Battery deck for a racing quadcopter, 3,000 a year, at a club price. Datum: the craft's centre, nose toward -y.

It rests on four 5 mm standoffs at (±11, -68) and (±11, 26.5), held by M3 button screws from above. A 150 g battery lies on it under a 20 mm strap and pulls with 10 N in turns.

A camera plate leans back beneath it. Its tab, 10.9 mm wide, comes up through y = -40.69 to -38.17, and the rear tip must press on your piece by 0.05 mm. The camera plate's shoulders, one each side of the tab and 27 mm wide overall, also press up on your underside by 0.05 mm, at y = -40.7; leave it solid there. The tab rises 1.85 mm above your underside and must not touch the battery. The camera's line of sight crosses your plane between y = -64 and -67 on the centreline; keep it open.

Also needed: M3 accessory holes on a 30.5 mm square centred at y = -10, a 7.5 mm hole for an antenna socket near the tail, and places for two cable ties. Stay within 40 mm width and 10 g.

The tab's 1.85 mm rise sets the thickness: a 2 mm plate hides it and keeps the deck flat. Phenolic laminate, drilled and routed from sheet, suits the price.

With 10 N at mid-span between standoffs 94.5 mm apart, the worst section is at the front accessory holes. About 18 mm of width remains there, and the stress is about 18 MPa.

The nose is a fork, 16 mm wide inside where the camera looks through, with a 3 mm radius prong end round each front screw. The tab slot is 11 x 3.3 mm, centred at y = -39.87, which puts its rear wall 0.05 mm into the tab's tip. Its corners are drilled, so the tab doesn't ride on a cutter radius.

Two 22 x 2 mm slots take the strap, which runs under the middle of the plate and pulls there. Six slanted vents lie between them and beyond. The body is 36 mm wide, leaving 0.8 mm outside the front accessory holes, so these suit light items only. The antenna hole and two tie slots sit at the tail.

The part in build123d (millimetres):

```python
"""Top plate."""

from math import cos, radians, sin, sqrt, tan
from build123d import *

M3_CLEAR = 3.2
LEAD_IN = 0.3
BAY_H = 30
POST_X, FRONT_POST_Y, REAR_POST_Y = 11, -68, 26.5
BODY_HALF = 18
STACK = 30.5  # standard flight controller pattern, for M3 nylon screws
TOP_T = 2
TOP_WIDE_YS, TOP_WIDE_RS = (-22, 4.5), (150, 20)  # where the taper starts to nose and to tail
TOP_TAIL_Y, TOP_TAIL_HALF, TOP_TAIL_R = 34.3, 12.6, 4
PRONG_R = 3
FORK_Y, FORK_HALF, FORK_FLARE_Y, FORK_R, FORK_FLARE_R = -51, 5, -59, 1.5, 15
TOP_STACK_Y = -10
SLOT_W, STRAP_SLOT_L = 2, 22  # 20 mm battery strap
ANTENNA_D, ANTENNA_Y = 7.5, 28.3  # SMA bulkhead socket
TOP_TIE_X, TOP_TIE_Y, TOP_TIE_L = 6.3, 23.8, 4
VENT_X, VENT_Y, VENT_PITCH, VENT_ROWS = 6.4, -4.8, 18, 3
VENT_TIP, VENT_SIDE, VENT_R = (2.2, 8.6), (3.3, -1.2), 1.6  # two corners of the parallelogram, from its centre
CAMERA_T, CAMERA_LEAN = 1.5, 35  # shoulders and slots follow the sheet's thickness, which is measured for each lot
CAMERA_FOOT_Y = -61.7  # where the front face meets the floor of the bay
NIP = 0.05  # interference at each shoulder and at each tab's tip
TAB_SLOT = (11, 3.3)
UPPER_TAB_L = 2.2
RELIEF_D = 1.5
LEAN = radians(CAMERA_LEAN)
SHOULDER_LIFT = CAMERA_T * sin(LEAN) - NIP  # the lower shoulder stands on its rear edge
SHOULDER_Y = CAMERA_FOOT_Y + SHOULDER_LIFT * tan(LEAN)
CAMERA_H = (BAY_H + NIP - SHOULDER_LIFT) / cos(LEAN)  # from shoulder to shoulder
UPPER_TIP_Y = SHOULDER_Y + (CAMERA_H + UPPER_TAB_L) * sin(LEAN) + CAMERA_T * cos(LEAN)  # bears on its slot's rear wall
UPPER_SLOT_Y = UPPER_TIP_Y - NIP - TAB_SLOT[1] / 2
FRONT_POSTS = [(side * POST_X, FRONT_POST_Y) for side in (-1, 1)]
REAR_POSTS = [(side * POST_X, REAR_POST_Y) for side in (-1, 1)]
POSTS = FRONT_POSTS + REAR_POSTS


def corner(sketch, x, y):
    """The corner of a sketch that lies nearest to x, y."""
    return sketch.vertices().sort_by_distance((x, y, 0))[0]


def tab_slot():
    """A slot for a tab of the camera plate, with drilled corners."""
    with BuildSketch() as slot:
        Rectangle(*TAB_SLOT)
        with GridLocations(*TAB_SLOT, 2, 2):
            Circle(RELIEF_D / 2)
    return slot.sketch


def top_outline():
    front_y, rear_y = TOP_WIDE_YS
    post, shoulder = Vector(POST_X, FRONT_POST_Y), Vector(BODY_HALF, front_y)
    slant = Vector(1, 0).get_angle(shoulder - post) - Vector(1, 0).get_angle(Vector(PRONG_R, sqrt((shoulder - post).length ** 2 - PRONG_R**2)))
    touch = post + Vector(PRONG_R, 0).rotate(Axis.Z, slant)
    inner_x = POST_X - PRONG_R
    with BuildSketch() as outline:
        with BuildLine():
            Polyline(touch, shoulder, (BODY_HALF, rear_y), (TOP_TAIL_HALF, TOP_TAIL_Y), (0, TOP_TAIL_Y),
                     (0, FORK_Y), (FORK_HALF, FORK_Y), (inner_x, FORK_FLARE_Y), (inner_x, FRONT_POST_Y))
            ThreePointArc((inner_x, FRONT_POST_Y), (POST_X, FRONT_POST_Y - PRONG_R), touch)
        make_face()
        for x, y, radius in (
            (BODY_HALF, front_y, TOP_WIDE_RS[0]),
            (BODY_HALF, rear_y, TOP_WIDE_RS[1]),
            (TOP_TAIL_HALF, TOP_TAIL_Y, TOP_TAIL_R),
            (FORK_HALF, FORK_Y, FORK_R),
            (inner_x, FORK_FLARE_Y, FORK_FLARE_R),
        ):
            fillet(corner(outline, x, y), radius)
        mirror(about=Plane.YZ)
    return outline.sketch


def vent():
    tip, side = Vector(VENT_TIP), Vector(VENT_SIDE)
    with BuildSketch() as opening:
        Polygon(side, tip, -side, -tip, align=None)
        fillet(opening.vertices(), VENT_R)
    return opening.sketch


opening, slot = vent(), tab_slot()
with BuildPart() as plate:
    extrude(top_outline(), TOP_T, dir=(0, 0, 1))
    with BuildSketch():
        with Locations((VENT_X, VENT_Y)), GridLocations(0, VENT_PITCH, 1, VENT_ROWS):
            add(opening)
        with Locations((STACK / 2, TOP_STACK_Y)):
            SlotOverall(STRAP_SLOT_L, SLOT_W, rotation=90)
        with Locations((TOP_TIE_X, TOP_TIE_Y)):
            SlotOverall(TOP_TIE_L, SLOT_W, rotation=90)
        mirror(about=Plane.YZ)
        with Locations((0, TOP_STACK_Y)), GridLocations(STACK, STACK, 2, 2):
            Circle(M3_CLEAR / 2)
        with Locations((0, ANTENNA_Y)):
            Circle(ANTENNA_D / 2)
        with Locations((0, UPPER_SLOT_Y)):
            add(slot)
    extrude(amount=TOP_T, mode=Mode.SUBTRACT)
    with Locations(*[(x, y, TOP_T) for x, y in POSTS]):
        CounterSinkHole(M3_CLEAR / 2, M3_CLEAR / 2 + LEAD_IN, counter_sink_angle=90)

result = plate.part
```
